This board carries the circuit that fires a furnace zone's thyristors, and plugs into a power module. 300 a year; cabinet air, 0 to 55 °C.

Datum: centre of the socket's floor; x outwards, y towards contact 1 (mm).

- Socket slot: 43.86 wide, 2.0 thick, 7.5 deep, for 1.57 ±0.15 cards; 2 x 10 contacts, pitch 3.96. Its key at y 7.92 needs a 1 mm slot.
- M4 retaining screws: x 16.9, y ±39.35.
- Cable connector: M3 screws at x 98.9, y 5.75 and 30.75. Tails 0.7 thick, pitch 2.77, centred on y 18.25: five at x 97.36, four at x 100.2.
- Transistor: M3 screw at x 54.9, y -33.65; three formable 0.9 legs, pitch 2.29, running towards +y, each needing a 2.3 pad.
- Two transformers: centres x 35.67, y 8.29 and -24.73; four 0.8 pins each, 17.78 (x) by 5.08.
- Small parts: 71 plated holes, and 6 more that link the two faces, per circuit layout.
- Insulation: the two gate circuits are at the heater's 120 V AC; their copper keeps 3 from the 24 V side and 1.5 from each other.
- Plugging force: 30 N towards the socket, 6.25 above the board.
- Room: x to 114, width 100.

The socket settles the thickness and the tab. I use 1.6 mm FR4, which insulates, takes plated holes and can be drilled and routed without tooling.

The tab is 43.6 mm wide, so it sits within 0.13 mm of centre and its slot finds the key. The slot is 8 mm deep with a round end, which leaves full width over the 7.5 mm that enters. A 30 degree bevel, 0.7 mm long, eases the tip between the contacts.

The tab is 11.8 mm long, so the shoulders stop 4.3 mm short of the socket; their inside corners have 1 mm radii for the router.

The plug's push bends the board by 30 x 7.05 = 212 N·mm. Across the 42.6 mm left beside the key slot that is 12 MPa, which is low for this laminate.

Pads of 2.3 mm on 2.29 mm legs would touch, so the transistor's middle hole is 2.7 mm further out. Lead holes for the large parts are 0.2 to 0.3 mm over the lead; screw holes are 3.2 and 4.3 mm.

The part in build123d (millimetres):

```python
"""Board.

Places are (x, y) as seen from the solder side, from the corner at the cable connector's end, on the transistor's side.
The brief's x is 110.3 - x, and its y is y - 44.45.
In the finished solid y is reversed (0 to -88.9), and the component side is up, at z 1.6.
"""

from math import radians, tan
from build123d import *

LENGTH, WIDTH, THICK = 98.5, 88.9, 1.6
MIDDLE = WIDTH / 2
CORNER_HOLE, CORNER_INSET = 4.3, 5.1
CORNER_HOLES = [(LENGTH - CORNER_INSET, y) for y in (CORNER_INSET, WIDTH - CORNER_INSET)]
SCREW_HOLE = 3.2
TAB_WIDTH = 43.6
TAB_LENGTH, TAB_ROOT = 11.8, 1
TIP = LENGTH + TAB_LENGTH
BEVEL, BEVEL_DEPTH = 30, 0.7
FINGERS = 10
FINGER_PITCH = 3.96
FINGER_Y = [MIDDLE + ((FINGERS - 1) / 2 - k) * FINGER_PITCH for k in range(FINGERS)]
KEY_Y, KEY_WIDTH, KEY_DEPTH = (FINGER_Y[2] + FINGER_Y[3]) / 2, 1, 8
DSUB_AT = (2, 62.7)  # middle of the flange's front face
FLANGE_HEIGHT = 12.5
DSUB_AXIS = FLANGE_HEIGHT / 2
CONTACT_PITCH, ROW_PITCH, FIRST_ROW = 2.77, 2.84, 8.1
POST_SPAN = 25
FOOT_HOLE = 9.4
LONG_ROW, SHORT_ROW = (FIRST_ROW + ROW_PITCH, DSUB_AXIS + ROW_PITCH / 2), (FIRST_ROW, DSUB_AXIS - ROW_PITCH / 2)  # reach, height
LONG_Y, SHORT_Y = ([((n - 1) / 2 - k) * CONTACT_PITCH for k in range(n)] for n in (5, 4))
CONTACTS = [(row, y) for row, ys in ((LONG_ROW, LONG_Y), (SHORT_ROW, SHORT_Y)) for y in ys]
DSUB_SIDES = [DSUB_AT[1] + side * POST_SPAN / 2 for side in (1, -1)]
DSUB_SCREWS = [(DSUB_AT[0] + FOOT_HOLE, y) for y in DSUB_SIDES]
TRANSISTOR_AT = (55.4, 10.8)
LEG_PITCH, OUTER_LEG, MIDDLE_LEG = 2.29, 16.4, 19.1
LEGS = [(-LEG_PITCH, OUTER_LEG), (0, MIDDLE_LEG), (LEG_PITCH, OUTER_LEG)]
PIN_ROWS = 17.78
PIN_PITCH = 5.08
GRID, GRID_ZERO = 2.54, (-0.3, -0.6)


def grid(*steps):
    """Places on the artwork's 0.1 inch grid."""
    return [(GRID_ZERO[0] + GRID * i, GRID_ZERO[1] + GRID * j) for i, j in steps]


def around(centre, offsets):
    return [(centre[0] + x, centre[1] + y) for x, y in offsets]


def dual_in_line(i, j, n):
    """The 2 n pins of a chip whose pin 1 is at grid step i, j."""
    return grid(*[(i - k, j) for k in range(n)], *[(i - k, j + 3) for k in reversed(range(n))])


TRANSFORMERS_AT = grid((29.5, 21), (29.5, 8))
TRANSFORMER_PINS = [(x * PIN_ROWS / 2, y * PIN_PITCH / 2) for x, y in ((-1, 1), (-1, -1), (1, -1), (1, 1))]
HOLES = {
    "J1": (1.0, 2.0, around(DSUB_AT, [(reach, y) for (reach, _), y in CONTACTS])),
    "U1": (0.8, 1.7, dual_in_line(17, 27, 7)),
    "U2": (0.8, 1.7, dual_in_line(11.1, 20, 3)),
    "Q1": (1.2, 2.3, around(TRANSISTOR_AT, LEGS)),
    "T1": (1.0, 2.0, around(TRANSFORMERS_AT[0], TRANSFORMER_PINS)),
    "T2": (1.0, 2.0, around(TRANSFORMERS_AT[1], TRANSFORMER_PINS)),
    "R1": (0.8, 2.2, grid((1.3, 10.9), (6.1, 10.9))),
    "R2": (0.8, 2.0, grid((19, 32), (19, 27))),
    "R3": (0.8, 2.0, grid((9.1, 30), (9.1, 24.6))),
    "R4": (0.8, 1.7, grid((23, 32), (23, 27))),
    "R5": (0.8, 1.7, grid((24, 32), (24, 27))),
    "R6": (0.8, 1.7, grid((21.2, 32), (21.2, 28))),
    "R7": (0.8, 2.5, grid((13, 6), (13, 13))),
    "R8": (1.2, 2.3, grid((26, 28.8), (38, 28.8))),
    "R9": (0.8, 2.0, grid((28, 16), (33, 16))),
    "R10": (0.8, 2.0, grid((28, 13), (33, 13))),
    "R11": (0.8, 1.6, grid((35.1, 7), (38.2, 10))),
    "R12": (0.8, 1.5, grid((34.1, 19), (38.15, 21.3))),
    "R13": (0.8, 2.4, grid((26, 32), (33, 32))),
    "C1": (0.8, 3.0, grid((4, 3.8), (4, 5.8))),
    "C3": (0.8, 2.0, grid((12.1, 32), (16, 32))),
    "C4": (1.0, 2.9, grid((16, 15), (16, 3))),
    "C5": (0.8, 2.0, grid((26, 18), (33, 18))),
    "C6": (0.8, 2.0, grid((26, 11), (33, 11))),
    "D1": (0.9, 2.1, grid((6.1, 13), (6.1, 14))),
    "D2": (1.1, 2.4, grid((1.4, 16), (6.1, 16))),
    "D3": (1.1, 2.2, grid((33, 26), (28, 26))),
    "D5": (1.1, 2.0, grid((33, 24), (28, 24))),
    "D6": (1.1, 2.0, grid((28, 5), (33, 5))),
    "TP1": (1.0, 2.4, grid((2.2, 32.8))),
    "TP2": (1.0, 2.6, grid((4, 7.7))),
    "TP3": (1.0, 2.2, grid((14.1, 24.6))),
    "TP4": (1.0, 1.7, grid((20.1, 14))),
    "TP5": (1.0, 1.7, grid((22, 14))),
    "V1": (0.5, 2.4, grid((14, 15))),
    "V2": (0.5, 1.6, grid((35, 21.2), (35.1, 17.3), (35.1, 11))),
    "V3": (0.5, 1.7, grid((20.1, 23), (20.1, 29))),
}

solder_view = Plane((0, 0, THICK), x_dir=(1, 0, 0), z_dir=(0, 0, -1))
with BuildPart() as board:
    with BuildSketch(solder_view) as outline:
        Rectangle(LENGTH, WIDTH, align=Align.MIN)
        with Locations((LENGTH, MIDDLE)):
            Rectangle(TAB_LENGTH, TAB_WIDTH, align=(Align.MIN, Align.CENTER))
        fillet([v for v in outline.vertices() if abs(v.X - LENGTH) < 0.01 and 0.01 < v.Y < WIDTH - 0.01], TAB_ROOT)
        with Locations((TIP, KEY_Y)):
            SlotOverall(2 * KEY_DEPTH, KEY_WIDTH, mode=Mode.SUBTRACT)
        with Locations(CORNER_HOLES):
            Circle(CORNER_HOLE / 2, mode=Mode.SUBTRACT)
        with Locations(*DSUB_SCREWS, TRANSISTOR_AT):
            Circle(SCREW_HOLE / 2, mode=Mode.SUBTRACT)
        for drill, _, places in HOLES.values():
            with Locations(places):
                Circle(drill / 2, mode=Mode.SUBTRACT)
    extrude(amount=THICK)
    for end in (0, -1):  # the tab's tip, on either side of the key slot
        tip = board.faces().group_by(Axis.X)[-1].sort_by(Axis.Y)[end]
        chamfer(tip.edges().filter_by(Axis.Y), BEVEL_DEPTH * tan(radians(BEVEL)), BEVEL_DEPTH, reference=tip)

result = board.part
```
